A plastic housing with a motor and a mains board stands on the flat plastic top of a valve drive's gearbox. Seal that joint to IP54; cold pipes drip beside it.

Datum: centre of the housing's 91.6 x 63.6 mm underside, x along its length.
- The underside has a recess 0.7 mm deep, 89.3 x 61.3 mm, open-sided behind x = -25.
- Hard feet, 6.4 mm across, hold that gap at x 37.5 and -24.5, y ±24.
- The motor passes through a 33 mm opening at (24.6, 8.3).
- Two slots in the underside must be covered: x 42.3 to 43.9 at y 10.5 to 21.5, and x -43.9 to -42.3 at y -21.5 to -10.5.

Only four M2.5 screws through a thin plastic floor close the joint, so it must squeeze easily. The seal has to stay on the housing while that is fitted by hand. We need 10,000 a year.

Four small screws through a thin plastic floor cannot press a solid rubber sheet evenly, so this is soft closed-cell foam, which does not soak up drips. It is die cut from sheet, since a flat ring needs no mould, and it is stuck to the housing so that it cannot shift during assembly.

The sheet is 1 mm thick. The feet stop the housing at 0.7 mm, which squeezes the foam by 30%.

The ring is 89.1 x 61.1 mm outside, 0.1 mm a side smaller than the recess. Its band is 3.25 mm wide. That covers both slots, with 0.65 mm of foam outside them and 1 mm inside. A wider band would run under the feet, which begin 0.1 mm from its inner edge, and foam there would spoil the hard stop. At the front the band also stays 0.2 mm clear of the motor's opening.

The part in CadQuery (millimetres):

```python
"""Floor gasket. x counts from the valve's stem, so the brief's datum lies at x = -92.5."""

import cadquery as cq

UNIT_X = -92.5
UNIT_L = 92
UNIT_W = 64
FLOOR_GASKET_T = 1


def unit_plan(inset=0):
    return (
        cq.Sketch()
        .rect(UNIT_L - 2 * inset, UNIT_W - 2 * inset)
        .vertices()
        .fillet(max(3.2 - inset, 0.6))
        .reset()
    )


gasket = (
    cq.Workplane("XY", origin=(UNIT_X, 0, 0))
    .placeSketch(unit_plan(1.45))
    .extrude(FLOOR_GASKET_T)
)
opening = (
    cq.Workplane("XY", origin=(UNIT_X, 0, 0))
    .placeSketch(unit_plan(4.7))
    .extrude(FLOOR_GASKET_T)
)

result = gasket.cut(opening)
```
